- A small drone's circuit board lies open in its deck. This part stands beside the board and takes knocks from hands and case lids.
- Deck: flat, height 0. An M3 threaded insert, 4 mm outside, is set flush in a 7.4 mm boss.
- The board's accessory sockets rise to 3.8 mm, and the part must stand at least as high.
- Room: 7 mm radius round the insert's axis.
- Load: 50 N straight down. No metal may be exposed at the top surface.
- Indoors; low mass; technicians replace it with a hand tool.
- 1,400 a year.

To meet a lid before the accessory sockets do, the bumper is 5 mm high, and at 13.5 mm across it stays within its room. EPDM is soft and tough. The top edge is rounded by 0.6 mm.

An M3 button screw holds it. Its head would crush plain rubber and work loose, so it seats on a 1.5 mm metal sleeve in the 3.8 mm hole. The rubber under the head is 1.8 mm thick and is pinched by 0.3 mm. The head lies in a recess 6.2 mm wide and 3.2 mm deep, and ends 1.85 mm below the top.

A ring groove, 1.4 mm wide and 2.8 mm deep, cores the bumper from below. It saves mass and makes the rim softer. At 50 N the rubber left on the deck bears about 0.6 MPa. EPDM of 60 Shore A, with a modulus near 4 MPa, then gives about 15%, or 0.75 mm: the top sinks to about 4.2 mm, still 0.4 mm above the sockets. A bumper 4 mm high would sink to 3.4 mm, and the lid would press on the sockets at 3.8 mm. Recess and groove both draw along the axis, so a simple compression mould, parted at the underside, makes it.

The part in FreeCAD (millimetres):

```python
"""Bumper."""

import FreeCAD as App
import Part
from FreeCAD import Vector
import math

BUMPER_D, BUMPER_H, BUMPER_EDGE, BUMPER_RECESS, BUMPER_HOLE = 13.5, 5, 0.6, (6.2, 3.2), 3.8
BUMPER_GROOVE = (4.9, 1.4, 2.8)  # cores it out from below: middle radius, width, depth


def point(radius, z):
    """A point of the half section (radius, z)."""
    return Vector(radius, 0, z)


(recess_d, recess_h), (groove_r, groove_w, groove_h), r = BUMPER_RECESS, BUMPER_GROOVE, BUMPER_D / 2
groove_in, groove_out = groove_r - groove_w / 2, groove_r + groove_w / 2
groove_z = groove_h - groove_w / 2  # where the round end of the groove begins
bevel = BUMPER_EDGE * (1 - math.sqrt(0.5))  # from the corner to the middle of its round

groove_end = Part.Arc(point(groove_in, groove_z), point(groove_r, groove_h), point(groove_out, groove_z)).toShape()
outside = Part.makePolygon([point(groove_out, groove_z), point(groove_out, 0), point(r, 0), point(r, BUMPER_H - BUMPER_EDGE)])
edge_round = Part.Arc(point(r, BUMPER_H - BUMPER_EDGE), point(r - bevel, BUMPER_H - bevel), point(r - BUMPER_EDGE, BUMPER_H)).toShape()
inside = Part.makePolygon([
    point(r - BUMPER_EDGE, BUMPER_H),
    point(recess_d / 2, BUMPER_H),
    point(recess_d / 2, BUMPER_H - recess_h),
    point(BUMPER_HOLE / 2, BUMPER_H - recess_h),
    point(BUMPER_HOLE / 2, 0),
    point(groove_in, 0),
    point(groove_in, groove_z),
])

section = Part.Face(Part.Wire([groove_end] + outside.Edges + [edge_round] + inside.Edges))
bumper = section.revolve(Vector(0, 0, 0), Vector(0, 0, 1), 360)

result = bumper
Part.show(result)
```
